- Closes a service hatch in the back of a hollow robot column, in which a counterweight runs up and down.
- The hatch is 200 mm high and 150 mm wide, with 20 mm corner radii, in an 8 mm steel wall that can be drilled or tapped.
- The wall is flat for 107 mm to each side of the hatch's middle; beyond that the column's corners curve away.
- It must keep hands and most dust out, and come off with a hand tool when the chains or the weight's guides need care, perhaps twice a year.
- It carries no load but a knock or a leaning hand.
- Nothing may stand into the column.
- Each robot has two hatches, so 120 covers a year.

A flat plate is enough, since the wall round the hatch is flat. I make it 240 × 190 mm, which laps the opening by 20 mm all round and stays inside the flat, with 12 mm to spare at each side.

Four M5 screws sit at 220 × 170 mm. That is 10 mm outside the hatch's edges and 10 mm inside the cover's, so the threads are in full metal. The 8 mm wall is thick enough to tap, and no loose nuts can fall into the column.

Steel 2 mm thick does not give noticeably under a leaning hand over a 150 mm opening. The piece is laser-cut with 8 mm corners and powder coated, with no folds. The cover lies outside the wall, and screws 8 mm long reach only 6 mm into its 8 mm, so the counterweight's path stays free. Screws longer than 10 mm would stand into the column.

CAD program (FreeCAD, mm):

```python
"""Column cover."""

import FreeCAD as App
import Part
from FreeCAD import Vector


def grid(xs, ys):
    return [(x, y) for x in xs for y in ys]


def square(a, b=None, at=(0, 0)):
    """The four corners of an a x b hole pattern."""
    return grid((at[0] - a / 2, at[0] + a / 2), (at[1] - (b or a) / 2, at[1] + (b or a) / 2))


CLEAR = {3: 3.4, 4: 4.5, 5: 5.5, 6: 6.6, 8: 9, 10: 11, 12: 13.5, 16: 17.5}  # ISO 273, medium
HATCH_COVER, HATCH_SCREWS = (240, 190, 2), square(220, 170)


def make_plate(length, width, t, corner=0, through=()):
    """A plain plate about its middle; through: (points, diameter) for each kind of hole."""
    plate = Part.makeBox(length, width, t, Vector(-length / 2, -width / 2, 0))
    if corner:
        plate = plate.makeFillet(corner, [e for e in plate.Edges if e.BoundBox.ZLength > t / 2])
    for points, d in through:
        plate = plate.cut([Part.makeCylinder(d / 2, t + 2, Vector(x, y, -1)) for x, y in points])
    return plate


result = make_plate(*HATCH_COVER, 8, [(HATCH_SCREWS, CLEAR[5])])
Part.show(result)
```
